- Turns with a motor's shaft, and is clamped between two steel plates to hold it.
- Datum: front plate's face when the brake is closed; the rear plate is 3 mm behind it.
- Clamping force: 38 N. It must hold at least 0.25 N m.
- Open, it runs free at 3,000 rpm in 0.06 mm of total gap.
- Hub: ten teeth, 13 over the tips and 11.3 at the roots; a tooth's half angle is 6° at the tip and 10.5° at the root. It starts 0.8 behind the datum, runs on to the rear and enters from there.
- Disc slides on the hub; rock at the teeth under 1° either way.
- Around it: three spacers, 2.8 round, on a 22 circle, and 3 mm screw heads that pass on the same circle during assembly.
- Dry. 10,000 a year.

With 38 N on two faces, torque depends on friction and radius. A filled phenolic compound gives 0.45 and is hot pressed with its teeth in one go.

The screw heads leave 9.5 mm of radius, so the disc is 18.6 mm across and clears them by 0.2. Only the rim from 15.8 mm outward rubs; the web is 0.15 mm lower on each side. This puts the mean radius at 8.6 mm: 2 x 38 x 0.45 x 8.6 = 0.29 N m. If it rubbed from the tooth tips outward, that would be about 0.27. The lining bears 0.5 MPa.

The rim is faced to 3 mm after pressing, because a running gap of 0.06 mm needs flat, parallel faces.

The teeth have 0.05 mm of play on each flank, enough to slide, and rock about 0.5° either way. They share 48 N, some 6 MPa if all ten bear. Their rear edges open out by 0.3 mm to find the hub.

CAD program (CadQuery, mm):

```python
"""Friction disc."""

from math import cos, dist, radians, sin
import cadquery as cq

LEAD_IN = 0.3
DISC_T = 3
DISC_D, FRICTION_BORE, DISC_RELIEF = 18.6, 15.8, 0.15  # only the rim rubs
HUB_TEETH = 10
HUB_ROOT_D = 11.3
HUB_TIP_D = 13
HUB_FLANKS = (10.5, 6)
HUB_PLAY, HUB_TIP_PLAY = 0.05, 0.12


def polar(r, angle):
    return r * cos(radians(angle)), r * sin(radians(angle))


def turned_by(x, y, angle):
    c, s = polar(1, angle)
    return x * c - y * s, x * s + y * c


def outline(corners):
    """The wire of a polygon of (x, y, corner radius)."""
    face = cq.Face.makeFromWires(cq.Wire.makePolygon([cq.Vector(x, y) for x, y, _ in corners], close=True))
    for radius in sorted({r for _, _, r in corners if r}):
        points = face.Vertices()
        face = face.fillet2D(
            radius,
            [min(points, key=lambda v: dist((v.X, v.Y), (x, y))) for x, y, r in corners if r == radius],
        )
    return face.outerWire()


def hub_corners(play=0, tip_play=0):
    """The hub's ten teeth as (x, y, corner radius), widened by play on the flanks and by tip_play over tips and roots."""
    root, tip = [cq.Vector(*polar(d / 2, flank)) for d, flank in zip((HUB_ROOT_D, HUB_TIP_D), HUB_FLANKS)]
    along = (tip - root).normalized()
    shift = along * tip_play + cq.Vector(-along.y, along.x) * play
    flank = [((corner + shift).x, (corner + shift).y, r) for corner, r in ((root, 0.35), (tip, 0.3))]
    tooth = [(x, -y, r) for x, y, r in flank] + flank[::-1]
    return [(*turned_by(x, y, k * 360 / HUB_TEETH), r) for k in range(HUB_TEETH) for x, y, r in tooth]


stock = 0

web = [(0, DISC_RELIEF), (FRICTION_BORE / 2 - DISC_RELIEF, DISC_RELIEF), (FRICTION_BORE / 2 + stock, -stock), (DISC_D / 2, -stock)]

hub = cq.Workplane("XY").add(outline(hub_corners(HUB_PLAY, HUB_TIP_PLAY))).toPending().extrude(DISC_T)

lead_in = cq.Solid.makeLoft(
    [
        outline(hub_corners(HUB_PLAY + wider, HUB_TIP_PLAY + wider)).moved(
            cq.Location(cq.Vector(0, 0, DISC_T - DISC_RELIEF - under))
        )
        for under, wider in ((LEAD_IN, 0), (0, LEAD_IN))
    ],
    True,
)

disc = (
    cq.Workplane("XZ")
    .polyline(web + [(r, DISC_T - z) for r, z in reversed(web)])
    .close()
    .revolve(360, (0, 0, 0), (0, 1, 0))
    .cut(hub)
    .cut(cq.Workplane(obj=lead_in))
)

result = disc
```
